- One fork ends each side of a parallel-link lift that carries a scrubber's squeegee. One design serves both ends.
- Datum: the lower pin's axis; "behind" is away from the links.
- Links: two, 72 mm wide over their bushes, ends of 11 mm radius, on 10 mm pins 50 mm apart, one above the other.
- An actuator joins the first end's lower pin to the second end's upper pin. Its eye on the lower pin reaches up to 20 mm behind it.
- First end: joins for good to an upright steel tube, 34 mm diameter and 76 mm long, whose surface is 26 mm behind and which runs from 13 mm below to 63 mm above.
- Second end: a flat pad, 60 × 56 mm, bears 26 mm behind, held by three M6 shoulder screws 20 mm apart in a row, 35 mm above.
- Load: 600 N along the actuator; 60 N m about the upright axis when the squeegee catches.
- Detergent spray. 200 a year.

Two pins, a flat back and open room for the links make an upright channel. It is 5 mm stainless 304, laser cut, bent, tapped and tumbled; stainless needs no coating that the bushes would rub off.

The inside is 73.2 mm wide, which leaves the links 1.2 mm of play. The web's inner face lies 21 mm behind the pins, 1 mm clear of the actuator's eye, and its outer face at 26 mm meets tube or pad. The channel is 76 mm high, as long as the tube, so the weld runs its full length.

A catch of 60 N m across flanges 78 mm apart is 770 N on each. Even on one 10 mm hole in 5 mm sheet that is only 15 MPa of bearing pressure.

Welding pulls the flanges, so the 10.1 mm pin holes are reamed in line afterwards. All forks get the three M6 threads, though only one end uses them; that keeps 200 pieces alike.

The part in OpenSCAD (millimetres):

```openscad
// Squeegee fork. Its lower edge lies on z = 0, so the lower pin's axis is at y = 0, z = 13; +y is behind.

$fn = 96;
eps = 0.01;

LIFT = 30;
LINK_W = 70;
BUSH_T = 1;
FORK_T = 5;
FORK_BACK = 21;
FORK_NOSE = 16;
FORK_END = 13;
FORK_W = LINK_W + 2 * BUSH_T + 1.2;
PIN_HOLE = 10.1;
SQUEEGEE_PIVOT_Z = [50, 100];
YOKE_LOW = SQUEEGEE_PIVOT_Z[0] - FORK_END;
ROLL_Z = 100;
ROLL_X = 20;
ROLL_HOLE = 6;
BEND_R = FORK_T + 1;
NOSE_R = 10;

// A rectangle from y = front to y = back, with its two back corners rounded.
module rounded_back(w, front, back, r) {
    hull() {
        translate([-w / 2, front])
            square([w, back - r - front]);
        for (side = [-1, 1])
            translate([side * (w / 2 - r), back - r])
                circle(r);
    }
}

// The section of the bent sheet.
module folded() {
    difference() {
        rounded_back(FORK_W + 2 * FORK_T, -FORK_NOSE, FORK_BACK + FORK_T, BEND_R + FORK_T);
        rounded_back(FORK_W, -FORK_NOSE - eps, FORK_BACK, BEND_R);
    }
}

// What rounds the upper front corners of both sides.
module nose_cutter(height) {
    rotate([90, 0, 90])
        linear_extrude(FORK_W + 4 * FORK_T, center = true)
            difference() {
                translate([-FORK_NOSE - eps, height - NOSE_R])
                    square(NOSE_R + eps);
                translate([-FORK_NOSE + NOSE_R, height - NOSE_R])
                    circle(NOSE_R);
            }
}

// An upright channel that takes the ends of two links, with its web toward +y.
module fork(low, pivots) {
    height = pivots[1] + FORK_END - low;
    difference() {
        linear_extrude(height)
            folded();
        nose_cutter(height);
        for (z = pivots)
            translate([0, 0, z - low])
                rotate([0, 90, 0])
                    cylinder(d = PIN_HOLE, h = FORK_W + 4 * FORK_T, center = true);
    }
}

difference() {
    fork(YOKE_LOW, SQUEEGEE_PIVOT_Z);
    for (k = [-1, 0, 1])
        translate([k * ROLL_X, FORK_BACK + FORK_T / 2, ROLL_Z - YOKE_LOW - LIFT / 2])
            rotate([90, 0, 0])
                cylinder(d = ROLL_HOLE, h = 2 * FORK_T, center = true);
}
```
